Two upright side plates form the long sides of a small flying robot's frame. Design the part that ties them together along the top; the same part serves at the bottom, 160 a year.

Measured from the robot's centre, the frame has room for it from 5.6 to 13.4 mm. The side plates stand 2.68 mm apart inside and are 0.16 mm thick. Each has three openings, 1.2 mm long and 0.26 mm high, centred at 6.99, 9.29 and 11.59 mm. Two upright ribs, 0.16 mm thick, come down from outside at 8.14 and 10.44 mm, each with a tab 1 mm long that must be held.

A linkage pushes on one side plate only. This part passes about 0.2 N of that to the other side, reversing at 400 Hz. Mass is critical.

A ladder does this job: two rails along the side plates, and crossbars that keep them from sliding past each other. I cut it by laser from 0.16 mm carbon laminate, 7.75 mm long and 2.68 mm wide, with three 1 mm tabs on each side for the openings. The tabs end flush with the side plates' outer faces, and the 0.1 mm of play at each end is filled with glue.

Three windows, 2.36 mm wide and 1.69, 1.80 and 1.85 mm long, take out 12.6 of the 20.8 mm² between the side plates. That saves 12.6 × 0.16 × 1.6 = 3.2 mg on each part.

The rails are 0.16 mm wide. The two crossbars between windows are 0.5 mm wide and sit exactly at the ribs, because each must hold a 0.26 × 1.2 mm slot for the rib's tab and still keep 0.12 mm on either side.

The part in build123d (millimetres):

```python
"""Beam web."""

from build123d import *

SHEET = 0.16
PLAY = 0.1  # for each cut edge of a tab joint; the glue fills it
SLOT = SHEET + PLAY
ROLL_X = 8.8  # from the robot's centre to the middle of the roll, the actuator that drives the linkage
ROLL_LENGTH = 5
CONTACT = 0.1  # a layer of conductive paste on the roll's end
ROLL_IN = ROLL_X - ROLL_LENGTH / 2
BASE_X = ROLL_IN - CONTACT - SHEET
FRAME_WIDTH = 3
WINDOW_LENGTH = 6.5
POST, INNER_POST = 0.85, 0.55
SHOULDER = 0.15
BAY = 2.3
TAB = 1
MORTISE = TAB + 2 * PLAY
RAIL, CROSSBAR = 0.16, 0.5
INSIDE = FRAME_WIDTH - 2 * SHEET
FRAME_IN = BASE_X - INNER_POST
FRAME_MID = BASE_X + WINDOW_LENGTH / 2
FRAME_OUT = BASE_X + WINDOW_LENGTH + POST
BAYS_X = [FRAME_MID + k * BAY for k in (-1, 0, 1)]
RIBS_X = [FRAME_MID + k * BAY / 2 for k in (-1, 1)]
FROM_END = (Align.MIN, Align.CENTER)

starts = [BASE_X + RAIL, *(x + CROSSBAR / 2 for x in RIBS_X)]
ends = [*(x - CROSSBAR / 2 for x in RIBS_X), FRAME_OUT - POST]
with BuildPart() as web:
    with BuildSketch():
        with Locations((FRAME_IN + SHOULDER, 0)):
            Rectangle(FRAME_OUT - FRAME_IN - SHOULDER, INSIDE, align=FROM_END)
        with Locations([(x, 0) for x in BAYS_X]):
            Rectangle(TAB, FRAME_WIDTH)
        for start, end in zip(starts, ends):
            with Locations((start, 0)):
                Rectangle(end - start, INSIDE - 2 * RAIL, align=FROM_END, mode=Mode.SUBTRACT)
        with Locations([(x, 0) for x in RIBS_X]):
            Rectangle(SLOT, MORTISE, mode=Mode.SUBTRACT)
    extrude(amount=SHEET)

result = web.part
```
